A belt joins a servo motor to a reducer at 1:1, on shafts 110 mm apart. One pulley design should serve both ends.

The belt is HTD 5M, 360 mm long and 15 mm wide. The shafts come from opposite sides and point past each other. Each is 19 mm in diameter and at least 29 mm long from its shoulder, with a 6 x 6 x 25 key that stands 2.5 mm proud. Measured from either shoulder, the belt runs between 13 and 28 mm. The housing round the belt is 60 mm wide, centred on the shafts.

Torque is 2.4 Nm rated and 6.5 Nm at peak, in both directions, at up to 3,000 rpm. The pulley must not creep along its shaft, and the belt must not wander off. 240 a year, in a dry housing.

The belt settles the size: (360 - 2 x 110) / 5 = 28 teeth, 43.4 mm over their tips. At 6.5 Nm the belt pulls with about 290 N.

As the shafts point past each other, each pulley needs only one flange, on its shoulder side; the pair then guides both edges of the belt. The flange is 50 mm across, which leaves 5 mm in the housing, and stands 1 mm from the belt. With no second flange the belt slips on from the open end.

I turn it from C45, mill the grooves and broach the keyway. A relief 2 mm wide and 38 mm in diameter, just below the tooth roots, lets a 3 mm ball-nosed end mill, set radially, run out 0.5 mm before the flange. A hob or disc cutter would cut into the flange, which stands 5.5 mm above the roots. Sharp tooth tips would wear the belt, so the program rounds them to 0.4 mm. Below the tips it simplifies the grooves, which I mill to the full HTD 5M profile. Behind the flange a hub of 36 x 10 mm holds an M5 set screw, which presses on the key and stops creep. Between keyway and tooth root nearly 7 mm of steel remain.

CAD program (CadQuery, mm):

```python
"""Pulley. The two pulleys of a belt face each other, so that each flange guides one edge."""

import math

import cadquery as cq

LEAD_IN = 0.5
SHAFT_D = 19
TEETH = 28
PULLEY_D = 43.4
GROOVE_W = 3.3
GROOVE_DEPTH = 2.2
TIP_R = 0.4
PULLEY_HUB = (36, 10)
PULLEY_FLANGE = (50, 2)
PULLEY_RELIEF = (38, 2)
PULLEY_L = 29
KEY_W = 6
KEYWAY_TO = 12.3


# The HTD groove is simplified to a half-round bottom, short straight sides and tip radii; it is milled to the full HTD 5M profile
hub, flange, bore = PULLEY_HUB[1], PULLEY_HUB[1] + PULLEY_FLANGE[1], SHAFT_D / 2
relief, teeth = PULLEY_RELIEF[0] / 2, flange + PULLEY_RELIEF[1]
pulley = (
    cq.Workplane("XZ")
    .polyline([
        (bore, LEAD_IN), (bore + LEAD_IN, 0),
        (PULLEY_HUB[0] / 2 - LEAD_IN, 0), (PULLEY_HUB[0] / 2, LEAD_IN), (PULLEY_HUB[0] / 2, hub),
        (PULLEY_FLANGE[0] / 2, hub), (PULLEY_FLANGE[0] / 2, flange),
        (relief, flange), (relief, teeth),
        (PULLEY_D / 2, teeth), (PULLEY_D / 2, PULLEY_L), (bore, PULLEY_L),
    ])
    .close()
    .revolve(360, (0, 0, 0), (0, 1, 0))
)
grooves = (
    cq.Workplane("XY", origin=(0, 0, teeth))
    .polarArray(PULLEY_D / 2, 0, 360, TEETH)
    .slot2D(2 * GROOVE_DEPTH, GROOVE_W)
    .extrude(PULLEY_L - teeth)
)
pulley = pulley.cut(grooves)

# Sharp tooth tips would wear the belt
pulley = (
    pulley.edges("|Z")
    .filter(lambda edge: abs(math.hypot(edge.Center().x, edge.Center().y) - PULLEY_D / 2) < 0.01)
    .fillet(TIP_R)
)

keyway = cq.Workplane("XY").box(KEYWAY_TO, KEY_W, PULLEY_L, centered=(False, True, False))
screw_hole = cq.Workplane("YZ", origin=(bore, 0, hub / 2)).circle(5 / 2).extrude(bore)

result = pulley.cut(keyway).cut(screw_hole)
```
